- Holds the spindle of a welding-wire spool on a tray that rides on a robot's elbow.
- The spool is 270 mm across and 100 mm wide, and weighs up to 7.4 kg with its hub.
- Datum: the tray's top, and the front one of two 6.6 mm holes in it for M6 screws with nuts below, 95 mm apart from front to back.
- Spool axis: 181 mm above the tray and 100 mm behind the front hole, running crosswise.
- The spindle seats against a flat face 21 mm to the right of the line of holes, looking forward, and is held by one M10 screw from behind. The spool's middle is 60 mm out from that face, on the holes' side.
- The arm tilts the tray and swings it sideways at up to 0.5 g.
- Spools are changed from the open side, with nothing in the way. 600 a year.

The spool has to slide off one end, so the spindle is held from one side only. I make the stand from one piece of 5 mm S235, laser-cut and bent once. Its foot turns in under the spool, where there is 46 mm of height for the two M6 screws.

The upright is 140 mm wide at the foot and tapers to a 26 mm radius round the 11 mm spindle hole. A large window lightens it and leaves two legs, 18 and 21 mm wide at the window's lower end.

That is where I check it, 34 mm up. The spool's 73 N on a 60 mm lever gives 4.4 N m. A sideways swing adds 37 N on 147 mm, or 5.4 N m. Together that is 9.8 N m. The spindle stands right over the rear leg, so I let that leg take it all: on 21 mm of 5 mm plate it makes about 112 MPa, under half of S235's yield of 235 MPa. The swing's share is 62 MPa either way, and S235 with cut edges stands some 85 MPa either way on top of the steady load for years of shaking.

The part in FreeCAD (millimetres):

```python
"""Spool stand.

z = 0 is the tray's top. x runs to the back, and y to the right, looking forward; the front hole is at x = 20, y = 21.
"""

import math
import FreeCAD as App
import Part
from FreeCAD import Vector

CLEAR = {3: 3.4, 4: 4.5, 5: 5.5, 6: 6.6, 8: 9, 10: 11, 12: 13}
SPOOL_AT = (120, 181)
STAND_Y = 47
STAND_THICK = 5


def polar(r, angle, about=(0, 0)):
    return about[0] + r * math.cos(math.radians(angle)), about[1] + r * math.sin(math.radians(angle))


def tangents(circles):
    """The outward direction, in degrees, of the straight that leaves each circle."""
    pairs = zip(circles, circles[1:] + circles[:1])
    return [math.degrees(math.atan2(b[1] - a[1], b[0] - a[0]) - math.acos((a[2] - b[2]) / math.dist(a[:2], b[:2]))) for a, b in pairs]


def outline(circles, level):
    """The face at y = level inside a string drawn round the circles (x, z, radius)."""
    def at(spot):
        return Vector(spot[0], level, spot[1])

    normals = tangents(circles)
    edges = []
    for k, (u, v, r) in enumerate(circles):
        come, go, following = normals[k - 1], normals[k], circles[(k + 1) % len(circles)]
        arc = (go - come) % 360
        if r:
            edges.append(Part.Arc(*(at(polar(r, come + arc * f, (u, v))) for f in (0, 0.5, 1))).toShape())
        edges.append(Part.LineSegment(at(polar(r, go, (u, v))), at(polar(following[2], go, following[:2]))).toShape())
    return Part.Face(Part.Wire(edges))


def slab(circles, start, end):
    return outline(circles, start).extrude(Vector(0, end - start, 0))


STAND_SCREWS = [(x, STAND_Y - 26) for x in (20, 115)]

t = STAND_THICK
start, end = -4, 136  # of the base and the bend along x
front = STAND_Y - 2 * t - 32
bend_y = STAND_Y - 2 * t
slant = math.sqrt(0.5)

# base and bend
profile = Part.Wire([
    Part.LineSegment(Vector(start, front, 0), Vector(start, bend_y, 0)).toShape(),
    Part.Arc(Vector(start, bend_y, 0), Vector(start, bend_y + 2 * t * slant, 2 * t - 2 * t * slant), Vector(start, STAND_Y, 2 * t)).toShape(),
    Part.LineSegment(Vector(start, STAND_Y, 2 * t), Vector(start, STAND_Y - t, 2 * t)).toShape(),
    Part.Arc(Vector(start, STAND_Y - t, 2 * t), Vector(start, bend_y + t * slant, 2 * t - t * slant), Vector(start, bend_y, t)).toShape(),
    Part.LineSegment(Vector(start, bend_y, t), Vector(start, front, t)).toShape(),
    Part.LineSegment(Vector(start, front, t), Vector(start, front, 0)).toShape(),
])
base = Part.Face(profile).extrude(Vector(end - start, 0, 0))

# flange behind the spool
wall = slab([(start, 2 * t, 0), (end, 2 * t, 0), (*SPOOL_AT, 26), (70, 70, 68)], STAND_Y, STAND_Y - t)
window = slab([(24, 34, 8), (108, 34, 8), (106, 126, 12), (68, 72, 48)], STAND_Y, STAND_Y - t)
spool_hole = Part.makeCylinder(CLEAR[10] / 2, t, Vector(SPOOL_AT[0], STAND_Y, SPOOL_AT[1]), Vector(0, -1, 0))
wall = wall.cut(window).cut(spool_hole)

part = base.fuse(wall).removeSplitter()
for x, y in STAND_SCREWS:
    part = part.cut(Part.makeCylinder(CLEAR[6] / 2, t, Vector(x, y, 0)))

result = part
Part.show(result)
```
